Closes the end of a gripper arm around a sliding round jaw, and is that jaw's outer bearing. Measured from the arm's end face and the jaw's axis:
- Arm: 47 x 44 mm with 3 mm corners; a recess 38 mm across and 3.5 mm deep; four M4 threads on 38 x 35 mm; a 2.5 mm pin that sticks out 3 mm, 20.5 mm to one side and 11.5 mm up.
- Jaw: 34.92 mm across, moves 10 mm. At its innermost its face stands 15.5 mm out, and it must stay proud of the plate.
- Side load from the jaw: about 2.6 kN, with little of the jaw left in the bearing when open.
- Seal: bought, 35 x 41 x 3 mm, with a wiping lip for a 38 mm mouth.
- A sensor bracket needs an M4 thread in the side away from that pin, 4.5 mm out and 13 mm up.
- Coolant and grinding dust outside, grease inside. 900 a year.

2.6 kN sideways is too much to leave to the friction under four M4 screws. A pilot, 37.93 mm across and 3 mm high, enters the arm's recess and carries it. After hard anodising both, 0.02 mm of play is left.

The plate is milled from 7075-T6. Its hard anodised bore is the running surface, about 13 mm long through plate and pilot, with 0.055 mm of play on the jaw once coated. At 15 mm thick the plate leaves 0.5 mm of jaw showing at its innermost.

The lip seal snaps into a 41 mm groove near the front, and its wiping lip fills the mouth. At the pilot's root, a groove 1.15 mm deep squeezes a 1.5 mm O-ring against the arm.

Pilot, bore and both seal grooves are cut in one set-up, so the jaw runs true to the arm. The pin only sets the plate's angle, so its hole has 0.1 mm of play.

The part in CadQuery (millimetres):

```python
"""End plate."""

import cadquery as cq

LEAD_IN, BREAK = 0.5, 0.3
G18 = 9.728  # the major diameter of G1/8, ISO 228
TAP_DRILL = {4: 3.3, 5: 4.2, 8: 6.8, G18: 8.8}
CLEARANCE = {4: 4.3, 5: 5.5, 6: 6.6, 8: 8.4}
SHORT_RUNOUT = 1.5
CLOCK_PIN_D = 2.5
CLOCK_PIN_DEPTH = 3.5
CLOCK_PLAY = 0.1
CORD_GROOVE_W = 2
CORD_GROOVE_DEPTH = 1.15
JAW_Z, ARM_W, ARM_H, ARM_CORNER = 46, 47, 44, 3
ARM_END = 65  # the seam to the end plate
JAW_D = 35
PLATE_T = 15
PLATE_GRID = (38, 35)
PLATE_CBORE_D = 7.6
PLATE_SCREW_TIP = ARM_END - 7
PLATE_SCREW_L = {1: 16, -1: 12}  # upper and lower row
WIPER_D, WIPER_W, WIPER_MOUTH_D, WIPER_LIP = 41, 3, 38, 1.5
PLATE_PILOT_D = 38
PLATE_PILOT_H = 3
PLATE_PILOT_PLAY = 0.07  # hard anodising of both leaves 0.02
PLATE_PIN_AT = (-20.5, 11.5)
BRACKET_SCREW_R = (60.5, 69.5)
BRACKET_THREAD = 5.5
BRACKET_SCREW_Z = 59


def grid(width, height):
    return [(i * width / 2, j * height / 2) for j in (1, -1) for i in (-1, 1)]


def plate_seat(row):
    """How far a corner screw's head bears from the back of its end plate."""
    return PLATE_SCREW_TIP + PLATE_SCREW_L[1 if row > 0 else -1] - ARM_END


PLATE_SPIGOT_D = PLATE_PILOT_D - PLATE_PILOT_PLAY

plate = cq.Workplane("YZ").rect(ARM_W, ARM_H).extrude(PLATE_T).edges("|X").fillet(ARM_CORNER)

# The pilot, with the O-ring's groove round its root, the bore and the clocking pin's hole
groove = cq.Workplane("YZ").circle(PLATE_SPIGOT_D / 2 + CORD_GROOVE_W).extrude(CORD_GROOVE_DEPTH)
pilot = (
    cq.Workplane("YZ", origin=(CORD_GROOVE_DEPTH, 0, 0))
    .circle(PLATE_SPIGOT_D / 2)
    .extrude(-CORD_GROOVE_DEPTH - PLATE_PILOT_H)
)
bore = (
    cq.Workplane("YZ", origin=(-PLATE_PILOT_H, 0, 0))
    .circle(JAW_D / 2)
    .extrude(PLATE_PILOT_H + PLATE_T)
)
plate = plate.cut(groove).union(pilot).cut(bore)
plate = plate.faces("<X").edges().chamfer(LEAD_IN)

pin_d = CLOCK_PIN_D + CLOCK_PLAY
plate = (
    plate.copyWorkplane(cq.Workplane("ZY", origin=(0, *PLATE_PIN_AT)))
    .pushPoints([(0, 0)])
    .cskHole(pin_d, pin_d + 2 * BREAK, 90, depth=CLOCK_PIN_DEPTH)
)

# The wiper's seat and the corner screws
outside = cq.Workplane("YZ", origin=(PLATE_T, 0, 0))
mouth = outside.circle(WIPER_MOUTH_D / 2).extrude(-WIPER_LIP)
wiper = (
    cq.Workplane("YZ", origin=(PLATE_T - WIPER_LIP, 0, 0))
    .circle(WIPER_D / 2)
    .extrude(-WIPER_W)
)
plate = plate.cut(mouth).cut(wiper)
for y, z in grid(*PLATE_GRID):
    plate = (
        plate.copyWorkplane(cq.Workplane("YZ", origin=(PLATE_T, 0, 0)))
        .pushPoints([(y, z)])
        .cboreHole(CLEARANCE[4], PLATE_CBORE_D, PLATE_T - plate_seat(z))
    )
plate = plate.faces(">X").edges().chamfer(BREAK)

# The bracket's tapped hole in the side
bracket_at = (BRACKET_SCREW_R[1] - ARM_END, ARM_W / 2, BRACKET_SCREW_Z - JAW_Z)
plate = (
    plate.copyWorkplane(cq.Workplane("ZX", origin=bracket_at))
    .pushPoints([(0, 0)])
    .cboreHole(TAP_DRILL[4], 4, BRACKET_THREAD, depth=BRACKET_THREAD + SHORT_RUNOUT)
)

result = plate
```
